We need a lid for the connector box on the robot's pedestal. It closes the battery window and carries the encoders' back-up battery, so that lid and battery lift out together.

Measure from the robot's upright base axis and the box's top face. That face runs from 178 to 268 mm out and 120 mm to each side. The window is 42 x 104 mm, centred 226 mm out. M5 threads, 7.5 mm deep, lie 213.8 mm out and 82 mm to each side.

The battery holder is 38 x 96 mm, hangs 38 mm down and weighs 130 g. Its two M4 holes are 84 mm apart, and its flange is 3 mm thick.

The base drive turns overhead. It comes as low as 12 mm above the box, and up to 40 mm above it the drive sweeps out to a radius of 181 mm. Expect dust, oil and the odd boot. 300 a year.

The lid has to cover the window, hold the battery and stay out of the drive's sweep. I mill it from 6061 plate, 16 mm thick; 300 a year doesn't pay for a casting pattern here.

At 16 mm it stands higher than the drive's lowest point, so it must stay outside the 181 mm radius. Its back edge is an arc of 198 mm about the base axis, which keeps 17 mm of room along its whole length. The front edge is an arc of 260 mm. The lid overlaps the window by at least 7 mm all round.

The thickness also does the fastening. The M5 heads sink 6 mm, with 10 mm of metal left under them. The battery hangs on two blind M4 threads, 8 mm deep, so no hole lets dust or oil through above it. The top edge has a 2 mm chamfer and the corners are rounded to 8 mm.

The part in CadQuery (millimetres):

```python
"""Battery lid."""

import math
import cadquery as cq

PITCH = {3: 0.5, 4: 0.7, 5: 0.8, 6: 1, 8: 1.25, 10: 1.5, 12: 1.75, 16: 2}
CLEARANCE = {3: 3.4, 4: 4.5, 5: 5.5, 6: 6.6, 8: 9, 10: 11, 12: 13.5, 16: 17.5}
COUNTERBORE = {4: 8, 5: 10, 6: 11, 8: 15, 10: 18, 12: 20, 16: 34}


def polar(r, degrees):
    return r * math.cos(math.radians(degrees)), r * math.sin(math.radians(degrees))


def wraps(circles):
    """A line drawn taut round circles (u, v, r), anticlockwise; a negative r is hollow. For each: the angles of the normal where it arrives and leaves."""
    leave = [math.atan2(b[1] - a[1], b[0] - a[0]) - math.acos((a[2] - b[2]) / math.dist(a[:2], b[:2])) for a, b in zip(circles, circles[1:] + circles[:1])]
    return [(a, a + (b - a) % math.tau if c[2] > 0 else a - (a - b) % math.tau) for c, a, b in zip(circles, leave[-1:] + leave, leave)]


def outline(circles):
    """That line as a closed wire on the XY plane."""
    arcs = [[(u + r * math.cos(t), v + r * math.sin(t)) for t in (a, (a + b) / 2, b)] for (u, v, r), (a, b) in zip(circles, wraps(circles))]
    sketch = cq.Workplane("XY").moveTo(*arcs[0][0]).threePointArc(*arcs[0][1:])
    for start, middle, end in arcs[1:]:
        sketch = sketch.lineTo(*start).threePointArc(middle, end)
    return sketch.close()


LID_IN, LID_OUT, LID_ANGLE, LID_T, LID_CORNER = 198, 260, 27, 16, 8
LID_SCREWS = [polar((LID_IN + LID_OUT) / 2, a) for a in (-21, 21)]
LID_EDGE = 2
LID_OUTLINE = [(0, 0, LID_OUT), (*polar(LID_OUT - LID_CORNER + 0.2, LID_ANGLE - 2), LID_CORNER), (*polar(LID_IN + LID_CORNER + 0.2, LID_ANGLE - 2), LID_CORNER),
               (0, 0, -LID_IN), (*polar(LID_IN + LID_CORNER + 0.2, 2 - LID_ANGLE), LID_CORNER), (*polar(LID_OUT - LID_CORNER + 0.2, 2 - LID_ANGLE), LID_CORNER)]
BATTERY_AT, BATTERY_SCREWS = (226, 0, 0), [(0, -42), (0, 42)]

lid = outline(LID_OUTLINE).extrude(LID_T).faces(">Z").chamfer(LID_EDGE)

# screws
lid = (
    lid.copyWorkplane(cq.Workplane("XY", origin=(0, 0, LID_T)))
    .pushPoints(LID_SCREWS)
    .cboreHole(CLEARANCE[5], COUNTERBORE[5], 6)
)

# battery: a blind thread is drilled three pitches deeper
battery = cq.Workplane("XY", origin=BATTERY_AT).pushPoints(BATTERY_SCREWS)
threads = battery.circle(4 / 2).extrude(8)
cores = battery.circle((4 - PITCH[4]) / 2).extrude(8 + 3 * PITCH[4])

result = lid.cut(threads).cut(cores)
```
